The robot thumb needs a soft fingertip that grips and lets a touch sensor feel through it. We make 400 thumbs a year.

The aluminium tip is cut away on its palm side to leave a seat. Take the seat's inner corner, rounded at 3.1 mm, as datum. From there one flat runs about 25 mm to the end of the thumb, and a short ledge runs about 7 mm out to the palm-side skin. The metal is about 18 mm wide here and narrows to a round end.

The sensor lies on the long flat, on the centre line, starting 9.2 mm from the datum. It is 9.6 mm wide, 14.4 mm long and 0.8 mm thick, and has to be replaceable. Its chip, 3 mm square and 0.9 mm high, sits under it in a pocket in the metal. A pinch presses with 12 N, on anything from a coin to an oily bolt. The outside should carry on the shape of the metal tip.

NBR suits oily parts, and a pressing mould gives the free curved shape at no extra cost per piece. The pad fills the whole cut-away and completes the thumb's rounded end. It stands only 0.1 mm outside the metal's skin, so the two read as one surface while the rubber still touches first.

Its back follows the seat's two flats and rounded corner. The ledge backs the pad up when a pinched object drags it toward the wrist. A pocket of the sensor's own size keeps the sensor from holding the pad off its seat. Rubber over the sensor thins from about 6 mm at its inner end to about 1 mm near the tip, so small contacts should be felt best at the very end; that wants a test.

Grooves 0.5 mm wide, every 1.4 mm, run across the gripping face. Measured square to the thumb's length, they are 0.35 mm deep at the edge nearer the tip; because the face slopes, the other edge is deeper, up to 0.8 mm at the last groove. The pad is glued, and is peeled off to change the sensor.

The model, in CadQuery:

```python
"""Thumb tip pad. The origin is the thumb's middle joint; z runs to the tip and the palm side faces -y.
The datum, where the seat's two flats would meet without the rounding, lies at y = -4.4, z = 45."""

import cadquery as cq

RIB_PITCH, RIB_GAP, RIB_DEPTH = 1.4, 0.5, 0.35

# The skin: height z, half width, front y, y of the widest point, back y
ROWS = ((34, 8.7, -10.1, 0, 6.1), (42, 8.8, -10.6, -0.5, 5.4), (49, 9, -9.2, 0.3, 5.8), (56, 8.5, -5.5, 3.4, 7.4),
        (62, 6.8, -0.4, 6.5, 9.3), (65.2, 4.4, 3.9, 8.5, 10.3), (66.5, 1.8, 7.1, 9.4, 10.4))
# The seat of the pad in (y, z), and how far along this the sensor begins
SEAT = ((-12, 41.3), (-4.4, 45), (9, 67.5))
FILM_START = 9.2


def oblong(u0, u1, v0, v1, z):
    corners = [(u0, v0, z), (u1, v0, z), (u1, v1, z), (u0, v1, z)]
    return cq.Face.makeFromWires(cq.Wire.makePolygon([cq.Vector(*c) for c in corners], close=True))


def row_at(rows, z):
    """The row at height z, on curves through the given rows that never overshoot them."""
    rates = [[(v - u) / (b[0] - a[0]) for u, v in zip(a, b)] for a, b in zip(rows, rows[1:])]
    slopes = [rates[0], *([2 * p * q / (p + q) if p * q > 0 else 0 for p, q in zip(a, b)] for a, b in zip(rates, rates[1:])), rates[-1]]
    k = max(i for i in range(len(rows) - 1) if i == 0 or rows[i][0] <= z)
    h = rows[k + 1][0] - rows[k][0]
    t = (z - rows[k][0]) / h
    return tuple((1 + 2 * t) * (1 - t) ** 2 * a + t * (1 - t) ** 2 * h * p + t * t * (3 - 2 * t) * b + t * t * (t - 1) * h * q
                 for a, b, p, q in zip(rows[k], rows[k + 1], slopes[k], slopes[k + 1]))


def section(z, w, front, mid, back, fullness):
    """A rounded section, widest at y = mid. A corner's fullness of 0.55 is an ellipse, 1 nearly square."""
    edges = []
    for y, k in zip((front, back), fullness):
        for x in (-w, w):
            points = ((x, mid, z), (x, mid + k * (y - mid), z), (k * x, y, z), (0, y, z))
            edges.append(cq.Edge.makeBezier([cq.Vector(*p) for p in points]))
    return cq.Wire.assembleEdges(edges)


def limb(rows, fullness, side=0.0, front=0.0):
    """The skin of a finger or thumb segment, grown by side and front."""
    return cq.Solid.makeLoft([section(z, w + side, f - front, m, b, fullness) for z, w, f, m, b in rows])


def ribs(rows, fullness, side, front, z0, z1):
    """The grooves between the ribs of a pad, whose skin is limb(rows, fullness, side, front)."""
    grooves = []
    for k in range(int((z1 - z0) / RIB_PITCH) + 1):
        z = z0 + k * RIB_PITCH
        _, w, f, m, b = row_at(rows, z + RIB_GAP)
        root = cq.Face.makeFromWires(section(z, w + side - RIB_DEPTH, f - front + RIB_DEPTH, m, b, fullness))
        profile = oblong(-12, 12, -14, m + 0.3, z).cut(root).clean()
        grooves += [cq.Solid.extrudeLinear(face, cq.Vector(0, 0, RIB_GAP)) for face in profile.Faces()]
    return cq.Compound.makeCompound(grooves)


TIP_FULL = (0.66, 0.7)
FILM_W = 9.6
FILM_L = 14.4
FILM_T = 0.8
CHIP_W = 3
CHIP_T = 0.9
CHIP_START = 1.3


def pad_side():
    front, bend, back = SEAT
    return (
        cq.Workplane("YZ")
        .polyline([front, bend, back, (front[0], back[1])])
        .close()
        .extrude(10, both=True)
        .edges(cq.selectors.NearestToPointSelector((0, *bend)))
        .fillet(3.1)
    )


def film_place():
    """The touch array lies on the pad's seat: its y runs to the fingertip, its z points into the pad."""
    (y0, z0), (y1, z1) = SEAT[1:]
    plane = cq.Plane(origin=(0, y0, z0), xDir=(1, 0, 0), normal=(0, z0 - z1, y1 - y0))
    return cq.Location(plane) * cq.Location((0, FILM_START, 0))


def make_touch_array():
    chip = (
        cq.Workplane("XY", origin=(0, CHIP_START, -CHIP_T))
        .box(CHIP_W, CHIP_W, CHIP_T, centered=(True, False, False))
    )
    return (
        cq.Workplane("XY")
        .box(FILM_W, FILM_L, FILM_T, centered=(True, False, False))
        .edges("|Z and <Y").fillet(0.5)
        .edges("|Z and >Y").fillet(4.2)
        .union(chip)
    )


pad = (
    cq.Workplane(obj=limb(ROWS, TIP_FULL, 0.1, 0.1))
    .cut(ribs(ROWS, TIP_FULL, 0.1, 0.1, SEAT[1][1] - 0.8, ROWS[-3][0] - 1.5))
    .intersect(pad_side())
    .cut(cq.Workplane(obj=make_touch_array().val().moved(film_place())))
)

result = pad
```
